One corner post of a 370 mm high box under a table carries a swinging leg frame on two steel hinges. Measure from the box's outer corner and the post's lower end.

Shut, each hinge is 12 mm thick and 50 mm long, centred at heights of 32 and 326 mm on the long face. The frame must then lie 2 mm off that face. The fixed plate is 3 mm thick, with holes for 4 mm screws 11.5 and 32.5 mm from the end face, 14 mm above and below the hinge's centre. With someone on the table's edge, a screw sees about 300 N.

Two 18 mm panels meet the post at right angles, their middles 11 mm behind the outer faces. Each has three 6 mm pegs reaching 12 mm into the post: at 80, 185 and 290 mm for the long side, and 65, 170 and 275 mm for the end. Inside the box there's room for 60 mm along the end, but along the long side a cleat at the top begins at 47.5 mm. It shows, among teak furniture. 4,000 a year.

The hinge needs 12 mm and only 2 mm is free outside, so it must sink 10 mm into the post. Two trenches, 51 mm high, run right across the long face, where a cutter can pass straight through.

Those trenches set the post's size. At 44 mm square, 34 mm remains behind the plate. A 4 x 30 screw through the 3 mm plate then holds in 27 mm of wood, with 7 mm beyond its tip. The 300 N comes to 11 N per millimetre of thread. The extra thickness goes into the box, which stays the same size outside, though the post shows 44 mm wide on both outer faces.

The material is solid teak, for its looks and its grip on screws. Peg holes are 12.5 mm deep, and those nearest the trenches keep clear of them. The long edges have a 2 mm radius, which ends just where the panels' outer faces begin.

The post is crosscut from moulded strip, trenched on a mill, and bored in a jig.

The part in CadQuery (millimetres):

```python
"""Hinge post. The origin is the middle of its lower end; the box's outer corner is at x = 22, y = -22."""

import cadquery as cq

HEIGHT = 740
BOARD = 18
UNDER = HEIGHT - BOARD
BOX_L = 415
BOX_H = 370
POST = 22
HINGE_POST = 44  # reaches into the box to take the gate hinges and their long screws
BOX_Z = UNDER - BOX_H
ARRIS_R = 2  # on the long edges
HINGE_POST_X = (BOX_L - HINGE_POST) / 2
RAIL_GAP = 2
LOWER_Z = 384
UPPER_Z = 678
BUTT_L = 50
BUTT_T = 3
BUTT_PIN = 6
PIN_HEAD_D = 8
BUTT_HOLES = [(u, v) for u in (16, 37) for v in (-14, 14)]
BUTT_R = BUTT_PIN / 2 + BUTT_T
TRENCH_W, TRENCH_DEPTH = BUTT_L + 1, 2 * BUTT_R - RAIL_GAP  # a shut gate hinge lies in its post
PIVOT_X = (BOX_L + PIN_HEAD_D + 1) / 2
LONG_SCREW = (4, 30)
WIDE_PILOT_D = 2.8
CLEARANCE = 0.5
BOX_DOWEL = (6, 12, 18)
GLUE_ROOM = 0.5
SIDE_DOWEL_ZS = (80, 185, 290)
END_DOWEL_ZS = (65, 170, 275)
RAIL_ZS = (LOWER_Z, UPPER_Z)

HALF = HINGE_POST / 2
OUT = (HINGE_POST - POST) / 2
DOWEL_DEPTH = BOX_DOWEL[1] + GLUE_ROOM

# The side panel lies toward -x, the end panel toward +y.
side_dowels = (
    cq.Workplane("YZ", origin=(-HALF, 0, 0))
    .pushPoints([(-OUT, z) for z in SIDE_DOWEL_ZS])
    .circle(BOX_DOWEL[0] / 2)
    .extrude(DOWEL_DEPTH)
)
end_dowels = (
    cq.Workplane("XZ", origin=(0, HALF, 0))
    .pushPoints([(OUT, z) for z in END_DOWEL_ZS])
    .circle(BOX_DOWEL[0] / 2)
    .extrude(DOWEL_DEPTH)
)

trenches = (
    cq.Workplane("XY")
    .pushPoints([(0, -HALF, z - BOX_Z) for z in RAIL_ZS])
    .box(HINGE_POST, 2 * TRENCH_DEPTH, TRENCH_W)
)

# The long screws first pass through the hinge leaf.
pilots = (
    cq.Workplane("XZ", origin=(0, TRENCH_DEPTH - HALF, 0))
    .pushPoints([(PIVOT_X - HINGE_POST_X - u, z - BOX_Z + v) for z in RAIL_ZS for u, v in BUTT_HOLES])
    .circle(WIDE_PILOT_D / 2)
    .extrude(-(LONG_SCREW[1] - BUTT_T + CLEARANCE))
)

result = (
    cq.Workplane("XY")
    .box(HINGE_POST, HINGE_POST, BOX_H, centered=(True, True, False))
    .edges("|Z")
    .fillet(ARRIS_R)
    .cut(side_dowels)
    .cut(end_dowels)
    .cut(trenches)
    .cut(pilots)
)
```
